We need sliding guides for the rising carriage of a kitchen hood: four per hood, 8,000 a year.

Each is screwed to a flat post of 1 mm stainless steel; take the post's face as datum. It runs in a vertical galvanised channel, 17 mm wide inside. The channel's side walls begin 7 mm from the post, and its floor is 17.5 mm from it. The bends between them have an inside radius of 1.5 mm. The carriage is welded, so allow 1 mm of end play towards the floor for its length to vary.

Travel is 300 mm, a few times a day, without lubrication and in greasy air. It should run quietly and without rattle. The worst load is 210 N sideways against a channel wall, when somebody pushes the raised hood. The lower shoes also land end-on on a stop in the channel. Use two 3.5 mm tapping screws, 18 mm apart along the travel.

Acetal slides quietly on zinc without grease, and 8,000 a year justify a mould.

The shoe stands 16.5 mm from the post, 1 mm short of the channel's floor. Its chamfer is 1.5 mm, as large as the radius of the channel's bends, so it can use all of that 1 mm even when it lies against a side wall. A 0.7 mm chamfer would meet the bends after some 0.85 mm when the shoe is centred, and after only 0.2 mm against a side wall. The larger one still leaves a flat rim 1 mm wide round the core. The shoe is 16.67 mm wide just below the chamfer, so it has some 0.17 mm each side in the channel. It is 36 mm long, with 4 mm corners, and the chamfer also leads it in. The side's flat part, about 28 x 8 mm inside the channel, carries 210 N at some 0.94 MPa, which is light for acetal.

A solid block would sink as it cools, so the shoe is cored from the tip to walls and floor of about 2.5 mm. The screw heads lie on that floor, deep inside, and cannot touch the channel. Draft of 0.6 degrees makes the tip the widest part, where the channel guides it.

The part in CadQuery (millimetres):

```python
"""Guide shoe."""

import cadquery as cq

SIDES = (-1, 1)
T = 1  # sheet of the hood's casing, to which the channel is welded
CLEAR = 3.8
CASE_W = 1090
CASE_X = CASE_W / 2
CAR_W = 1050
CAR_X = CAR_W / 2
FLOOR_T = 2.5
GUIDE_T = 1.5
GUIDE_W = 20
SHOE_L, SHOE_PITCH, SHOE_PLAY, SHOE_CHAMFER = 36, 18, 0.15, 1.5  # the chamfer clears the channel's bends
END_PLAY = 1
SHOE_W, SHOE_H = GUIDE_W - 2 * (GUIDE_T + SHOE_PLAY), CASE_X - T - GUIDE_T - END_PLAY - CAR_X
SHOE_HOLES = [(s * SHOE_PITCH / 2, 0) for s in SIDES]


def rounded(length, width, r):
    return cq.Sketch().rect(length, width).vertices().fillet(r)


shoe = (
    cq.Workplane("XY", origin=(0, 0, SHOE_H))
    .placeSketch(rounded(SHOE_L, SHOE_W, 4))
    .extrude(-SHOE_H, taper=0.6)
    .faces(">Z")
    .edges()
    .chamfer(SHOE_CHAMFER)
)
pocket = (
    cq.Workplane("XY", origin=(0, 0, SHOE_H))
    .placeSketch(rounded(SHOE_L - 2 * FLOOR_T, SHOE_W - 2 * FLOOR_T, 2))
    .extrude(FLOOR_T - SHOE_H, taper=1)
)
holes = cq.Workplane("XY").pushPoints(SHOE_HOLES).circle(CLEAR / 2).extrude(4, both=True)

result = shoe.cut(pocket).cut(holes)
```
